Four posts a craft, 20,000 a year, hold the roof of a small quadcopter 25 mm above its floor, two at the nose and two at the tail. Datum: the floor's top face, on the post's axis.

M3 screws enter from both ends and reach 4.5 to 5 mm into the post. The roof carries 12 N of payload, shared with four other posts, so crashes and screw tension matter more than weight.

At the nose, a camera plate's face passes 3 mm from the axis. At the tail, two rubbery antenna mounts are pushed over the post. Their bores are 5.0 mm; one covers the lowest 10.5 mm and the other the top 8.5 mm. They must not creep along or turn by themselves. The fitter has to hold the post while driving the screws.

A round post suits both jobs, so I turn it from aluminium 6061-T6 bar, 25 mm long and the same at both ends, so that it can't go in upside down.

The ends are 5.3 mm across and knurled for 4.5 mm. That leaves 0.35 mm to the camera plate and stretches the mounts' 5.0 mm bores by 0.3 mm, which makes them grip. The knurl also gives the fitter a hold. Between the knurls the post narrows to 4.5 mm, so the upper mount closes in below its knurl and resists being pulled off before the roof is on. The waist doesn't stop either mount from creeping toward the post's middle: there the grip on the knurl alone holds it.

A 2.5 mm hole runs right through and is tapped M3 for 7 mm from each end, which leaves 2 mm beyond the longest screw. The wall is thinnest where the thread runs under the waist: (4.5 - 3) / 2 = 0.75 mm.

The part in build123d (millimetres):

```python
"""Long standoff."""

from build123d import *

UP = (Align.CENTER, Align.CENTER, Align.MIN)
LONG_STANDOFF = 25
STANDOFF_D, STANDOFF_WAIST, STANDOFF_KNURL, STANDOFF_THREAD = 5.3, 4.5, 4.5, 7


def turned(points):
    """The half section (radius, height) of a round piece."""
    with BuildSketch(Plane.XZ) as section:
        Polygon(*points, align=None)
    return section.sketch


def standoff_section(length):
    r, waist, knurl = STANDOFF_D / 2, STANDOFF_WAIST / 2, STANDOFF_KNURL
    half = [(r - 0.3, 0), (r, 0.3), (r, knurl), (waist, knurl + 1)]
    return [*half, *[(x, length - z) for x, z in reversed(half)]]


length = LONG_STANDOFF

with BuildPart() as post:
    revolve(turned([(1.25, 0), *standoff_section(length), (1.25, length)]), Axis.Z)
    with Locations((0, 0, 0), (0, 0, length - STANDOFF_THREAD)):
        Cylinder(1.5, STANDOFF_THREAD, align=UP, mode=Mode.SUBTRACT)

result = post.part
```
